A proximity switch on the traverse carriage of a take-out robot reports "outside the mould" to the moulding machine. We need the piece on the beam that the switch sees.

Datum is the beam's top face, with x from the middle of its length and y from its centreline. The switch is 8 mm across. It travels along y = -37 with its face 11.5 mm above the beam, and detects any metal within 3 mm. The signal must be on from x = 250 to x = 992, where travel ends, and off below 250.

Guide blocks pass with their inner face at y = -48, and the belt's edge runs at y = -16. A belt stop begins at x = 1,135. The beam is a steel tube with a 6 mm wall. There is no load, only oil mist and dust. 400 a year.

All the switch wants is a long, straight metal surface at the right height. Bright flat bar has that as it comes, so the part is sawn from mild steel and only drilled and countersunk.

At 10 mm high it leaves a 1.5 mm gap to the switch, half of what it can detect. The width of 16 mm is twice the switch's diameter, so a small sideways error doesn't matter. Centred on y = -37, it stays 3 mm from the guide blocks and 13 mm from the belt.

It is 800 mm long. Starting at x = 250 it ends at 1,050, which is 58 mm past the last switch position and 85 mm short of the belt stop.

Three M5 countersunk screws, 360 mm apart, go into threads in the beam's wall. Their heads are flush, because a raised head would take up the gap.

The part in build123d (millimetres):

```python
"""Switch cam. The origin is the middle of its underside, which lies at x = 650, y = -37 on the beam's top."""

from dataclasses import dataclass, replace
from build123d import *

Z = Vector(0, 0, 1)
CUT = Mode.SUBTRACT
UP = (Align.CENTER, Align.CENTER, Align.MIN)
CLEARANCE = {3: 3.4, 4: 4.5, 5: 5.5, 6: 6.6, 8: 9, 12: 13.5}
COUNTERBORE = {3: 6.5, 4: 8, 5: 9.5, 6: 11, 8: 14}
CAP = "ISO4762"
SUNK = "ISO10642"


@dataclass
class Bolts:
    """A set of like screws or dowels. spots lie on the face of the tapped piece; the heads look along way, grip above it."""

    frame: Location
    d: int
    length: int
    grip: float
    way: Vector
    spots: list
    kind: str = CAP

    def seats(self, frame=Location(), lift=0.0):
        return [frame.inverse() * self.frame * Plane(Vector(spot) + self.way * lift, z_dir=self.way).location for spot in self.spots]

    @property
    def first(self):
        return replace(self, spots=self.spots[:1])


BEAM = Pos(0, 100, 429)  # middle of the traverse beam's top, which a riser holds over the moulding machine
CAM_X, CAM_Y, CAM = 650, -37, (800, 16, 10)  # switch cam for "outside the mould"
CAM_BOLTS = Bolts(BEAM, 5, 16, CAM[2], Z, [(CAM_X + x, CAM_Y, 0) for x in (-360, 0, 360)], SUNK)


def block(x, y, z, mode=Mode.ADD):
    """A box between the limits given."""
    with Locations((sum(x) / 2, sum(y) / 2, sum(z) / 2)):
        Box(abs(x[1] - x[0]), abs(y[1] - y[0]), abs(z[1] - z[0]), mode=mode)


def about(size, middle=0.0):
    return middle - size / 2, middle + size / 2


def clearance(bolts, frame, sunk=0.0):
    """Through holes for the screws, with counterbores so deep."""
    with Locations(*bolts.seats(frame)):
        Cylinder(CLEARANCE[bolts.d] / 2, bolts.grip, align=UP, mode=CUT)
    if sunk:
        with Locations(*bolts.seats(frame, bolts.grip)):
            Cylinder(COUNTERBORE[bolts.d] / 2, sunk, align=UP, mode=CUT)
    if bolts.kind == SUNK:
        head = 1.12 * bolts.d
        with Locations(*bolts.seats(frame, bolts.grip - head + 1)):
            Cone(1, head, head - 1, align=UP, mode=CUT)


with BuildPart() as part:
    block(about(CAM[0]), about(CAM[1]), (0, CAM[2]))
    clearance(CAM_BOLTS, BEAM * Pos(CAM_X, CAM_Y, 0))

result = part.part
```
